Two such pieces, one on each side, join the left and right wheel carriers of a robot's axle into one rigid beam that rocks 1° each way on a central shaft. From the shaft's axis, with Y up: a bush 23 mm across sits at the origin; each carrier, whose outer face is at X ±265, offers M8 threads at (±222.5, 23.5) and (±252.5, 3.5) and 8 mm dowels at (±252.5, 23.5) and (±222.5, 3.5). The floor sheet lies at Y −20. Motor leads up to 7 mm thick cross above the piece at X ±20 and ±60, Y 38.5, from plugs 14 mm across. Each piece takes 171 N m of bending at the shaft. The yearly need is 600, for indoor use.

The plate is a beam on edge with a large hole at its most loaded point. It is 10 mm S355, laser-cut, with the holes drilled and reamed in one jig so that both carriers line up, then zinc-plated.

At the shaft it runs from Y −17 to 29. With the 23 mm bore taken out, the section has about 54,400 mm⁴, and the lower edge sees 171,000 x 29/54,400 = 91 MPa.

The lower edge rises from −17 in the middle to −9 at the ends. A straight edge at −17 would drop 4.6 mm at X 265 when the axle rocks, and hit the floor. As shaped, at least 2 mm stays free. The upper edge dips to 29 in the middle, under the motor plugs and their leads, and rises to 36 over the carriers.

The M8 holes are 9 mm. The dowel holes are 8.1 mm, so the plate slides on over four dowels.

The model, in OpenSCAD:

```openscad
// Axle plate. About the axle's shaft, with Y up.

$fn = 96;
eps = 0.01;

slip = 0.1;  // of a dowel in the piece that slides on over it: takes up the scatter of the two hole patterns
clear_m8 = 9;
clearance = 40;
wheel_r = 101.5;
beam = 40;
floor_t = 3;
floor_top = clearance + floor_t;

carrier_y = 265;
carrier_t = 55;
carrier_holes_down = [15, 35];
carrier_holes_apart = 30;
carrier_pin = 8;
carrier_mid = carrier_y - carrier_t / 2;
carrier_pin_hole = carrier_pin + slip;

axle_z = floor_top + beam / 2;
axle_t = 10;
axle_end = [-9, 36];  // end, middle: a plate's edges, from the shaft
axle_middle = [-17, 29];
axle_belly = 40;
axle_waist = 110;
axle_shoulder = 200;
axle_corner = 5;
axle_bush_od = 23;

function carrier_holes(sides) =
    [for (i = [0, 1]) [carrier_mid + sides[i] * carrier_holes_apart / 2, -carrier_holes_down[i]]];

axle_screws = carrier_holes([-1, 1]);
axle_pins = carrier_holes([1, -1]);

function plate_holes(places) =
    [for (s = [-1, 1], p = places) [s * p.x, wheel_r - axle_z + p.y]];

function arc(centre, r, from, to, steps = 24) =
    [for (i = [0 : steps]) let (a = from + (to - from) * i / steps) centre + r * [cos(a), sin(a)]];

module bore(d, z0, z1, places = [[0, 0]]) {
    for (p = places)
        translate([p.x, p.y, z0 - eps])
            cylinder(d = d, h = z1 - z0 + 2 * eps);
}

module outline() {
    r = axle_corner;
    slope = atan2(axle_end[0] - axle_middle[0], carrier_y - axle_belly);  // of the lower edge
    low = axle_end[0] - r * tan(slope) + r / cos(slope);  // centre of the lower corner's arc
    half = concat(
        [[axle_belly, axle_middle[0]]],
        arc([carrier_y - r, low], r, slope - 90, 0),
        arc([carrier_y - r, axle_end[1] - r], r, 0, 90),
        [[axle_shoulder, axle_end[1]], [axle_waist, axle_middle[1]]]
    );
    polygon(concat(half, [for (i = [len(half) - 1 : -1 : 0]) [-half[i].x, half[i].y]]));
}

module plate() {
    difference() {
        linear_extrude(axle_t) outline();
        bore(axle_bush_od, 0, axle_t);
        bore(clear_m8, 0, axle_t, plate_holes(axle_screws));
        bore(carrier_pin_hole, 0, axle_t, plate_holes(axle_pins));
    }
}

plate();
```
